We need the middle section of a small servo's case, which also carries the drive. Millimetres; z from the base, x from the middle.

- Passes a 41 × 20.7 cut-out; meets the cover at z 5.6 and the lid at z 27.2, and locates the lid.
- Motor, shaft up, x −10.5: Ø16 × 16.6, top face z 22.4, boss Ø4.8 × 1, M1.6 holes at y ±5.5, Ø1.6 locating hole 5.5 toward −x.
- Potentiometer, x 10.1: Ø12 × 5, top face z 22.4, bush Ø4 × 1.3, locating lug 1.5 wide and 1 proud toward +x; its Ø2 shaft rises to z 30.9. Two 2 mm thread-forming screws beside it clamp it with their Ø5.6 heads.
- Output bearing, bore 5, width 3, from z 26.1, x 10.1: 270 N radial.
- Pin bushes Ø3.5 × 2: x −0.9 from z 22.4; x −10.5 from z 27.4.
- Ø16.2 wheel, x −0.9, z 24.6–25.6, meshes with the motor's pinion.
- Bell gear, x −10.5: bore 8.2, z 26–29.6; teeth Ø16.2, z 26–27.5.
- Output wheel Ø17.1, x 10.1, from z 27.9, on a Ø14.2 hub from z 26.1.
- 2 mm screws at (±17.5, ±7.5).
- Board top z 5.8; lead exit at +x, z 4.3, in a grommet that this part and the cover pinch in a shared notch, 3.2 high and 5.6 wide at its foot.

Greased, −10 to 55 °C, 100,000 a year.

One part sets every gear centre below the lid, so I mould it in PA6-GF30, which is stiff and pays for its tool at this volume.

A 1.2 mm deck at z 22.4 divides motor and sensor from the gears. The far bush sits right above the motor pinion, so a tower, Ø7.6 at its foot, rises inside the bell. A window lets the wheel in to the pinion and opens through the deck for the mould's core.

The output bearing slips on a Ø4.99 post, bored 2.3 for the sensor shaft. At its root 270 N × 1.5 mm / 11.6 mm³ gives 35 MPa. The Ø6.5 column below has a coned foot and ribs, and is cut back to clear the wheel by just under 0.3 mm.

A peg lets the motor in one way only. Bush seats are 3.47, a press fit. Lips 0.8 high locate the lid with 0.05 play, and two ribs hold the board down. The outside has 0.5° draft from 40.5 × 20.2 at the lower seam.

The part in build123d (millimetres):

```python
"""Middle shell."""

from functools import cache
from math import cos, radians, sin, tan
from build123d import *

BODY_L, BODY_W, BODY_R = 40.5, 20.2, 0.5  # at the lower seam; fits the standard-servo cut-out, 41 x 20.7
DRAFT = 0.5
LOWER_SEAM = 5.6
UPPER_SEAM = 27.2
WALL = 1.1
LID_WALL = 1
ROOT_R = 0.3
SEAM_BREAK = 0.1
SCREW_X, SCREW_Y = 17.5, 7.5
SCREW_CLEAR = 2.2
SCREW_PILOT = 1.65
POST_R = 2
DECK_POST_R = 1.9
LIP_T, LIP_H, LIP_PLAY, LIP_LEAD_IN = 0.8, 0.8, 0.05, 30
BUSH_BOSS_D = 5.7
SEAT_LEAD_IN = (0.15, 0.4)
LEDGE_XS, LEDGE_Y = (-13.5, 10.1), 7.2
MOTOR_PINION, FIRST_WHEEL = (0.3, 11, 0.35, 0.04), (0.3, 53, -0.45, 0.04)
THIRD_PINION, OUTPUT_WHEEL = (0.5, 11, 0.4, 0.02), (0.5, 33, -0.4, 0.02)
OUT_X = 10.1
CENTRE_X = OUT_X - THIRD_PINION[0] * (THIRD_PINION[1] + OUTPUT_WHEEL[1]) / 2
FAR_X = CENTRE_X - MOTOR_PINION[0] * (MOTOR_PINION[1] + FIRST_WHEEL[1]) / 2
BUSH_L = 2
BUSH_SEAT = 3.47
BUSH_PROUD = 0.2
DECK_BUSH_Z = 22.4
TOWER_BUSH_Z = 27.4
FIRST_Z = 24.45
THRUST = 0.15
LEAD_IN = 0.3
OUTPUT_Z = 26.1
LOWER_BEARING = (5, 11, 3)
LOWER_POST = 4.99
RING_RELIEF = 0.2
KEY_Z = OUTPUT_Z + LOWER_BEARING[2] + RING_RELIEF
DECK_Z, DECK_T = 22.4, 1.2
DECK_TOP = DECK_Z + DECK_T
TOWER_D, TOWER_DRAFT, WINDOW_TOP, WHEEL_GAP = 7.6, 3, 26.6, 0.3
COLUMN_D, COLUMN_BORE, COLUMN_RIB_T, COLUMN_RIB_H, COLUMN_FOOT = 6.5, 2.3, 1.2, 2.1, (8.6, 0.7)  # the foot's diameter and height
MOTOR_D = 16
MOTOR_L = 16.6
MOTOR_BOSS = 4.8
MOTOR_SCREW_Y = 5.5
MOTOR_CLEAR = 1.8
MOTOR_PEG, MOTOR_PEG_H, MOTOR_PEG_X = 1.5, 0.9, -5.5  # a peg of the deck in the motor's third hole lets it in one way only
POCKET_PLAY = 0.1
POCKET_H = 8
POT_D = 12
POT_H = 5
POT_BUSH_D = 4
POT_BUSH_H = 1.3
POT_LUG = (1, 1.5, 2)
POT_SCREW_R = 7.8
POT_SCREW_ANGLE = 135
POT_BOSS_D = 4
POT_PROUD = 0.15
POT_SCREWS = [(OUT_X + POT_SCREW_R * cos(radians(POT_SCREW_ANGLE)), s * POT_SCREW_R * sin(radians(POT_SCREW_ANGLE))) for s in (1, -1)]
SIDE_LIPS, END_LIPS = ((-7, -4.2), (3, 6.5), (13.7, 14.8)), ((-1, 3.4, 5), (1, 3.4, 5))  # from and to; end, from and to
BOARD_T = 0.8
BOARD_TOP = DECK_Z - MOTOR_L
BOARD_PLAY = 0.2
WIRE_D = 1.4
LEAD_Z = BOARD_TOP - BOARD_T - WIRE_D / 2
NOTCH_W = 5.6
NOTCH_H = 3.2
NOTCH_DRAFT = 5
BASE = (Align.CENTER, Align.CENTER, Align.MIN)
HANG = (Align.CENTER, Align.CENTER, Align.MAX)


def level(z):
    return Plane.XY.offset(z)


def drafted(sketch, height, angle=DRAFT):
    """A level sketch drawn up or down by height, its sides leaning in by the draft."""
    with BuildPart() as prisms:
        for face in sketch.faces():
            prism = Solid.extrude(face, (0, 0, height))
            sides = [f for f in prism.faces() if abs(f.normal_at().Z) < 0.5]
            add(prism.draft(sides, Plane(face.center(), z_dir=(0, 0, height)), angle))
    return prisms.part


def case_size(z, inset=0):
    """Length and width of the drafted case at height z, less an inset all round."""
    less = 2 * ((z - LOWER_SEAM) * tan(radians(DRAFT)) + inset)
    return BODY_L - less, BODY_W - less


def tip_radius(gear):
    module, count, shift, _ = gear
    return module * (count / 2 + 1 + shift)


def corners(z, radius):
    """Sketch of four blocks that fill the case's corners and are rounded about the screws."""
    with BuildSketch(level(z)) as sketch:
        with GridLocations(2 * (SCREW_X + 2 * radius), 2 * (SCREW_Y + 2 * radius), 2, 2):
            RectangleRounded(6 * radius, 6 * radius, radius)
    return sketch.sketch


def room(mouth, floor, wall, post):
    """A shell's inside between its four screw posts, from the height of its mouth to that of its floor."""
    length, width = case_size(mouth, wall)
    with BuildSketch(level(mouth)) as sketch:
        Rectangle(length, width)
        add(corners(0, post), mode=Mode.SUBTRACT)
        fillet([v for v in sketch.vertices() if abs(v.X) > length / 2 - 0.01 or abs(v.Y) > width / 2 - 0.01], BODY_R)
    with BuildPart() as inside:
        add(drafted(sketch.sketch, floor - mouth))
        fillet(inside.edges().filter_by_position(Axis.Z, floor - 0.01, floor + 0.01), ROOT_R)
    return inside.part


def rebate(seam, wall):
    """The room that the next shell's wall takes above a seam, round the lips."""
    with BuildPart() as frame:
        with Locations((0, 0, seam)):
            Box(BODY_L, BODY_W, LIP_H, align=BASE)
        with BuildSketch(level(seam)):
            Rectangle(*case_size(seam, wall + LIP_PLAY))
        extrude(amount=LIP_H - LEAD_IN, taper=DRAFT, mode=Mode.SUBTRACT)
        with BuildSketch(level(seam + LIP_H - LEAD_IN)):
            Rectangle(*case_size(seam + LIP_H - LEAD_IN, wall + LIP_PLAY))
        extrude(amount=LEAD_IN, taper=LIP_LEAD_IN, mode=Mode.SUBTRACT)
    return frame.part


def notch(x, squeeze=0):
    """Sketch of the grommet's notch in the end wall, wider toward the seam."""
    slope = tan(radians(NOTCH_DRAFT))
    low, high, half = LEAD_Z - NOTCH_H / 2 - squeeze, LEAD_Z + NOTCH_H / 2 + squeeze, NOTCH_W / 2 + squeeze
    side = [(half, low), (half + (LOWER_SEAM - low) * slope, LOWER_SEAM), (half + (2 * LOWER_SEAM - low - high) * slope, high)]
    with BuildSketch(Plane.YZ.offset(x)) as sketch:
        Polygon(*side, *[(-y, z) for y, z in reversed(side)], align=None)
    return sketch.sketch


def tower_window():
    """The room that the first wheel needs in the tower, open through the deck for the mould's core."""
    with BuildPart() as window:
        with BuildSketch(level(DECK_Z)):
            with Locations((FAR_X, 0)):
                Circle(TOWER_D / 2 + DECK_T * tan(radians(TOWER_DRAFT)))
        extrude(amount=WINDOW_TOP - DECK_Z, taper=TOWER_DRAFT)
        with BuildSketch(level(DECK_Z)):
            with Locations((CENTRE_X, 0)):
                Circle(tip_radius(FIRST_WHEEL) + WHEEL_GAP + 0.1)
        extrude(amount=WINDOW_TOP - DECK_Z, taper=1, mode=Mode.INTERSECT)
    return window.part


@cache
def make_middle_shell():
    inner_l, inner_w = case_size(UPPER_SEAM, LID_WALL + LIP_PLAY)
    with BuildPart() as shell:
        with BuildSketch(level(LOWER_SEAM)):
            RectangleRounded(BODY_L, BODY_W, BODY_R)
        extrude(amount=UPPER_SEAM - LOWER_SEAM, taper=DRAFT)
        chamfer(shell.edges().group_by(Axis.Z)[-1], SEAM_BREAK)
        # lower room, with the pockets for motor and sensor
        with BuildPart(mode=Mode.SUBTRACT):
            add(room(LOWER_SEAM, DECK_Z, WALL, POST_R))
            pocket = MOTOR_D / 2 + POCKET_PLAY
            with BuildSketch(level(DECK_Z), mode=Mode.PRIVATE) as cradle:
                with Locations((FAR_X + pocket + LID_WALL / 2, 0)):
                    Rectangle(LID_WALL, BODY_W)
                with Locations(*[(FAR_X, s * (pocket + 1)) for s in (1, -1)]):
                    Rectangle(LID_WALL, 2)
                with Locations((FAR_X - pocket - 1, 0)):
                    Rectangle(2, LID_WALL)
            add(drafted(cradle.sketch, -POCKET_H), mode=Mode.SUBTRACT)
            with Locations((FAR_X + MOTOR_PEG_X, 0, DECK_Z)):
                Cone(MOTOR_PEG / 2 - 0.2, MOTOR_PEG / 2, MOTOR_PEG_H, align=HANG, mode=Mode.SUBTRACT)
            # floor under the centre pin's bush
            with BuildSketch(level(DECK_Z), mode=Mode.PRIVATE) as floor:
                with Locations((CENTRE_X, 0)):
                    Circle(BUSH_BOSS_D / 2)
                split(bisect_by=Plane.YZ.offset(FAR_X + pocket + LID_WALL / 2))
            add(drafted(floor.sketch, -LID_WALL), mode=Mode.SUBTRACT)
            with BuildSketch(level(DECK_Z), mode=Mode.PRIVATE) as collar:
                with Locations((OUT_X, 0)):
                    Circle(POT_D / 2 + POCKET_PLAY + LID_WALL)
                with Locations(*POT_SCREWS):
                    Circle(POT_BOSS_D / 2)
            add(drafted(collar.sketch, POT_PROUD - POT_H), mode=Mode.SUBTRACT)
            # two ribs that hold the board down
            with BuildSketch(level(DECK_Z), mode=Mode.PRIVATE) as ribs:
                with Locations(*[(LEDGE_XS[1], s * (LEDGE_Y + 1.4)) for s in (1, -1)]):
                    Rectangle(WALL, 3.6)
            add(drafted(ribs.sketch, BOARD_TOP + BOARD_PLAY - DECK_Z), mode=Mode.SUBTRACT)
        with BuildSketch(level(DECK_Z - POT_H)):
            with Locations((OUT_X, 0)):
                Circle(POT_D / 2 + POCKET_PLAY)
                Rectangle(POT_D / 2 + 2 * POT_LUG[0], POT_LUG[1] + 2 * POCKET_PLAY, align=(Align.MIN, Align.CENTER))
        extrude(amount=POT_H, taper=DRAFT, mode=Mode.SUBTRACT)
        with Locations(*[(x, y, DECK_TOP) for x, y in POT_SCREWS]):
            Cylinder(SCREW_PILOT / 2, POT_H + DECK_T, align=HANG, mode=Mode.SUBTRACT)
        extrude(notch(BODY_L / 2), amount=-2 * WALL, mode=Mode.SUBTRACT)
        # gear room, and the lips that locate the top shell
        add(room(UPPER_SEAM, DECK_TOP, LID_WALL, DECK_POST_R), mode=Mode.SUBTRACT)
        with BuildPart():
            with BuildSketch(level(DECK_TOP)):
                for side in (1, -1):
                    for start, end in SIDE_LIPS:
                        with Locations(((start + end) / 2, side * (inner_w - LIP_T / 2) / 2)):
                            Rectangle(end - start, 1.5 * LIP_T + 0.1)
                    for end, start, stop in END_LIPS:
                        with Locations((end * (inner_l - LIP_T / 2) / 2, side * (start + stop) / 2)):
                            Rectangle(1.5 * LIP_T + 0.1, stop - start)
            extrude(amount=UPPER_SEAM + LIP_H - DECK_TOP, taper=DRAFT)
            add(rebate(UPPER_SEAM, LID_WALL), mode=Mode.SUBTRACT)
        # tower round the motor pinion, which carries the far pin
        tower_top = TOWER_BUSH_Z + BUSH_L - BUSH_PROUD
        with BuildSketch(level(DECK_TOP)):
            with Locations((FAR_X, 0)):
                Circle(TOWER_D / 2)
        extrude(amount=tower_top - DECK_TOP, taper=TOWER_DRAFT)
        add(tower_window(), mode=Mode.SUBTRACT)
        with Locations((FAR_X, 0, DECK_Z)):
            Cylinder(MOTOR_BOSS / 2 + 0.02, DECK_T, align=BASE, mode=Mode.SUBTRACT)
            Cone(MOTOR_BOSS / 2, MOTOR_BOSS / 2 - 0.1, WINDOW_TOP - DECK_Z, align=BASE, mode=Mode.SUBTRACT)
            with GridLocations(0, 2 * MOTOR_SCREW_Y, 1, 2):
                Cylinder(MOTOR_CLEAR / 2, DECK_T, align=BASE, mode=Mode.SUBTRACT)
        # boss of the centre pin
        with Locations((CENTRE_X, 0, DECK_TOP)):
            Cylinder(BUSH_BOSS_D / 2, DECK_BUSH_Z + BUSH_L - BUSH_PROUD - DECK_TOP, align=BASE)
        with Locations((CENTRE_X, 0, DECK_BUSH_Z), (FAR_X, 0, TOWER_BUSH_Z)):
            Cylinder(BUSH_SEAT / 2, BUSH_L, align=BASE, mode=Mode.SUBTRACT)
            with Locations((0, 0, BUSH_L - BUSH_PROUD)):
                Cone(BUSH_SEAT / 2, BUSH_SEAT / 2 + SEAT_LEAD_IN[0], LEAD_IN, align=HANG, mode=Mode.SUBTRACT)
        # ribbed column of the lower bearing, cut back for the first wheel
        with BuildPart():
            with BuildSketch(level(DECK_TOP)):
                with Locations((OUT_X, 0)):
                    Circle(COLUMN_D / 2)
            extrude(amount=OUTPUT_Z - DECK_TOP, taper=DRAFT)
            with Locations((OUT_X, 0, DECK_TOP)):
                Cone(COLUMN_FOOT[0] / 2, COLUMN_D / 2 + 0.1, COLUMN_FOOT[1], align=BASE)
            with BuildSketch(level(DECK_TOP)):
                with Locations((OUT_X, 0)):
                    Rectangle(COLUMN_RIB_T, inner_w - LIP_T)
                    Rectangle((inner_l - LIP_T) / 2 - OUT_X, COLUMN_RIB_T, align=(Align.MIN, Align.CENTER))
            extrude(amount=COLUMN_RIB_H, taper=DRAFT)
            with Locations((CENTRE_X, 0, FIRST_Z - THRUST)):
                relief = tip_radius(FIRST_WHEEL) + WHEEL_GAP
                Cone(relief - 0.04, relief, OUTPUT_Z - FIRST_Z + THRUST, align=BASE, mode=Mode.SUBTRACT)
        with BuildPart() as post:
            with Locations((OUT_X, 0, OUTPUT_Z)):
                Cylinder(LOWER_POST / 2, LOWER_BEARING[2], align=BASE)
            chamfer(post.edges().group_by(Axis.Z)[-1], LEAD_IN)
        with Locations((OUT_X, 0, DECK_Z)):
            Cylinder(COLUMN_BORE / 2, KEY_Z - DECK_Z, align=BASE, mode=Mode.SUBTRACT)
            Cylinder(POT_BUSH_D / 2 + 0.03, POT_BUSH_H + 0.2, align=BASE, mode=Mode.SUBTRACT)
        # screw holes, drafted both ways from the deck
        with BuildSketch(level(LOWER_SEAM), mode=Mode.PRIVATE) as holes:
            with GridLocations(2 * SCREW_X, 2 * SCREW_Y, 2, 2):
                Circle(SCREW_CLEAR / 2 + (DECK_TOP - LOWER_SEAM) * tan(radians(DRAFT)) - 0.04)
        add(drafted(holes.sketch, DECK_TOP - LOWER_SEAM), mode=Mode.SUBTRACT)
        with Locations(level(DECK_TOP)), GridLocations(2 * SCREW_X, 2 * SCREW_Y, 2, 2):
            Cone(SCREW_CLEAR / 2 - 0.04, SCREW_CLEAR / 2, UPPER_SEAM - DECK_TOP, align=BASE, mode=Mode.SUBTRACT)
    return shell.part


result = make_middle_shell()
```
